- Joins a fingernail saddle to the carrier above it, and lets the saddle swivel.
- Datum: centre of a flat cross bar, 3.6 × 1.4 mm, which passes through the slider, is fixed in it, and rides in the carrier's slits.
- The carrier's tunnel is 9.5 mm wide. Its roof is an arc of R23.2 about a point 21 mm below the datum. The slider floats sideways by 1.1 mm each way.
- Two 2 × 5 × 1.5 mm ball bearings carry the saddle, stacked from 1.6 to 4.6 mm below the datum.
- The saddle's crown is 4.7 mm below, with a round dish 7.9 mm wide and 1 mm deep.
- An M2 × 5 dog-point screw, 4.7 mm behind the centre, reaches up into notches in the roof. It is turned from below.
- Load: 10 N pull, push or sideways knock. The push comes from a finger that straightens.
- 50 a year, indoors.

The bearings set the width: a 5.02 mm seat with 1.1 mm of wall on each side makes 7.3 mm, which leaves the 1.1 mm float in the tunnel. The body is a round-ended post 14 mm long, so that the lock screw fits behind the bearings with 1.3 mm of nylon between them. Its top is domed to R23, 0.2 mm under the roof.

It is printed in PA12 powder, seat up. The seat is then milled to 5.02 mm and down to its lip, since the bearings need a true floor. A seat printed at its finished size would leave the cutter no stock, so the program draws it as printed: 4.6 mm wide, which leaves 0.21 mm to mill on each side, and with its floor 0.3 mm higher.

Once milled, that lip is 0.8 mm thick with a 4.1 mm bore. A pull on the saddle passes through the bearings into the lip, so no glue has to carry it: 10 N over π × 5 × 0.8 mm² is 0.8 MPa of shear. A push goes through the bond round the two bearings: 10 N over π × 5 × 3 mm² is 0.2 MPa. Should that bond let go, the saddle meets the slider after 0.3 mm. A round foot, 7.1 mm across, carries the lip down into the saddle's dish and clears its floor by 0.3 mm.

The bar's slot has 0.2 mm of play for bonding. The screw forms its own thread in a 1.7 mm pilot, and the nylon's grip keeps it from turning.

The part in CadQuery (millimetres):

```python
"""Slider. A round-ended post, domed to the arc, on a round foot."""

import cadquery as cq

PLAY = 0.2
PRINT_PLAY = 0.3  # beside a printed face
LEAD_IN = 0.3
BOND = 0.02  # play of the milled seat, in which the bearings are bonded
BEARING_D = 5
BEARING_W = 1.5
BEARING_SEAT = BEARING_D + BOND  # as milled
PRINTED_SEAT, FLOOR_STOCK = 4.6, 0.3  # the seat is printed narrower, and its floor higher, to leave the cutter stock
ARC_R = 21
CROSS_BAR = (3.6, 19.5, 1.4)
SLIDER_L, SLIDER_W, SLIDER_TOP, SLIDER_EDGE = 14, 7.3, 2, 0.8
SWIVEL_TOP, LIP_T, LIP_BORE = -1.6, 0.8, 4.1  # two bearings lie between this lip and the cross bar
LOCK_X = 4.7
LOCK_PILOT = 1.7  # the screw forms its own thread, and the nylon's grip keeps it from turning
SADDLE_DISH = 1
SWIVEL_BOTTOM = SWIVEL_TOP - 2 * BEARING_W
SLIDER_BOTTOM = SWIVEL_BOTTOM - LIP_T
SADDLE_CROWN = SLIDER_BOTTOM - PRINT_PLAY + SADDLE_DISH

width, _, thick = CROSS_BAR

dome = (
    cq.Workplane("XZ", origin=(0, SLIDER_L / 2, -ARC_R))
    .circle(ARC_R + SLIDER_TOP)
    .extrude(SLIDER_L)
)
foot = (
    cq.Workplane("XY", origin=(0, 0, SLIDER_BOTTOM))
    .circle(SLIDER_W / 2 - PLAY / 2)
    .extrude(SADDLE_DISH)
)
bar_slot = (
    cq.Workplane("XZ")
    .slot2D(width + PLAY, thick + PLAY)
    .extrude(SLIDER_W, both=True)
)
lead_in = cq.Workplane(
    obj=cq.Solid.makeCone(
        BEARING_SEAT / 2 - LEAD_IN,
        BEARING_SEAT / 2 + 2 * LEAD_IN,
        3 * LEAD_IN,
        pnt=cq.Vector(0, 0, SLIDER_TOP - 1.5 * LEAD_IN),
    )
)

slider = (
    cq.Workplane("XY", origin=(0, 0, SADDLE_CROWN + PRINT_PLAY))
    .slot2D(SLIDER_L, SLIDER_W)
    .extrude(SLIDER_L)
    .intersect(dome)
    .faces(">Z")
    .edges()
    .fillet(SLIDER_EDGE)
    .union(foot)
    .cut(bar_slot)
)
slider = (
    slider.copyWorkplane(cq.Workplane("XY", origin=(0, 0, SLIDER_TOP)))
    .pushPoints([(0, 0)])
    .cboreHole(LIP_BORE, PRINTED_SEAT, SLIDER_TOP - SWIVEL_BOTTOM - FLOOR_STOCK)
    .cut(lead_in)
)
slider = (
    slider.copyWorkplane(cq.Workplane("XY", origin=(0, 0, SLIDER_TOP)))
    .pushPoints([(LOCK_X, 0)])
    .hole(LOCK_PILOT)
)

result = slider
```
